- Joins the alumina insulator of an electron gun to its stainless steel head, vacuum-tight and for good.
- Datum: the insulator's upward shoulder, a metallised ring face from 25 to 30 mm across. The insulator's 25 mm neck continues up through the part.
- The head's end lies 10 mm above the datum. It is 30 mm across with a 26 mm bore, and its rim can be turned to locate in the part.
- Bellows of 35 mm bore surround the joint.
- Outside is vacuum of 1e-9 mbar, inside is air: 0.1 N/mm² outwards, and 0.1 × π/4 × 30² = 71 N at most pulling the insulator off the head. The cable plug's rubber cone pushes the same way.
- The gun is baked at 150 °C once a year. The ceramic must not crack then, nor as the joint cools after it is made.
- One per microscope, 100 a year.

Steel expands more than twice as much as alumina, so a direct joint would strain the ceramic at every heating. This sleeve goes between them. It is turned from Kovar, which shrinks nearly as alumina does when the brazed joint cools, and which can be welded to the steel head.

- **Wall:** 30 mm outside and 28 mm inside, so 1 mm thick. It can flex where the head's steel grows at its far end. It stands fully on the ceramic's shoulder and clears the neck by 1.5 mm.
- **Length:** 10 mm bridges the gap. Bending in such a tube dies away over about √(14.5 × 1)/1.3 = 3 mm, so little of the steel's movement reaches the ceramic.
- **Strength:** air loads the wall with 0.1 × 14/1 = 1.4 MPa round it and 71/(π × 29 × 1) = 0.8 MPa along it, so the thin wall is ample for air; the plug's push is to be tested.

The model, in build123d:

```python
"""Insulator sleeve."""

from build123d import *

HERE = Location()
ADD = Mode.ADD
CUT = Mode.SUBTRACT


def several(one):
    return list(one) if isinstance(one, (list, tuple)) else [one]


INSULATOR_D = 30
SLEEVE_T = 1
SLEEVE_H = 10


def rod(d, z0, z1, at=HERE, mode=ADD):
    with Locations(*[p * Pos(0, 0, (z0 + z1) / 2) for p in several(at)]):
        Cylinder(d / 2, abs(z1 - z0), mode=mode)


def bore(d, z0, z1, at=HERE):
    rod(d, z0, z1, at, CUT)


d = INSULATOR_D
inside = INSULATOR_D - 2 * SLEEVE_T
length = SLEEVE_H

with BuildPart() as piece:
    rod(d, 0, length)
    bore(inside, 0, length)

result = piece.part
```
